The armature core of a four-pole DC motor is a 170 mm stack of sheets, gripped by a knurled shaft seat of 45.08 mm and turning at up to 1200 rpm in a bore of 131.6 mm, with at least 0.7 mm of clearance all round. It carries 99 coils of four turns in 1.8 mm wire, insulated with 0.25 mm paper and closed in by 0.5 mm strips, and each pole sends 5.7 mWb into it over 67.5 degrees. The stack must be skewed to suppress cogging, peak torque is 100 N m, and 1,000 cores are built a year.

At 1200 rpm four poles reverse the flux at only 40 Hz, so 0.5 mm M400-50A sheet is thin enough. At 340,000 a year a progressive die pays: it pierces pilots and bore, then the slots, then blanks the 130 mm outside.

There are 33 slots, each holding six coil sides of four wires. That makes 24 wires, or 61 mm² of copper, in about 167 mm². An odd number over four poles also weakens cogging.

The slots widen outward so that the teeth stay about 3.3 mm wide. Some 6.2 teeth under a pole carry 5.7 mWb at about 1.7 T. Below the slots, 11.7 mm of iron carries half of that at about 1.5 T. The 3 mm slot mouth passes the wire, and the tooth tips retain the closing strip. The plain 45 mm bore lets each sheet be turned slightly for the skew.

The part in CadQuery (millimetres):

```python
"""Armature lamination."""

import cadquery as cq

CORE_D = 130
SHEET_T = 0.5
CORE_BORE = 45
SLOTS = 33
SLOT_FOOT = (36, 1.8)  # centre and radius of the slot's round foot
SLOT_TOP = (62.5, 4.3)  # radius and half width under the tooth tips; the teeth are 3.3 wide, at 1.7 T
SLOT_NECK = (64, 1.5)


def lamination_slot():
    """A slot with its mouth between the tooth tips."""
    foot, r = SLOT_FOOT
    top, half = SLOT_TOP
    neck, mouth = SLOT_NECK
    return (
        cq.Workplane("XY")
        .moveTo(foot, r)
        .threePointArc((foot - r, 0), (foot, -r))
        .lineTo(top, -half)
        .lineTo(neck, -mouth)
        .lineTo(CORE_D / 2 + 0.5, -mouth)
        .lineTo(CORE_D / 2 + 0.5, mouth)
        .lineTo(neck, mouth)
        .lineTo(top, half)
        .close()
        .extrude(SHEET_T)
    )


bore = CORE_BORE
outside = CORE_D
thickness = SHEET_T

slot = lamination_slot().val()
slots = (
    cq.Workplane("XY")
    .polarArray(0, 0, 360, SLOTS)
    .eachpoint(lambda loc: slot.moved(loc))
    .combine()
)

sheet = (
    cq.Workplane("XY")
    .circle(outside / 2)
    .circle(bore / 2)
    .extrude(thickness)
    .cut(slots)
)

result = sheet
```
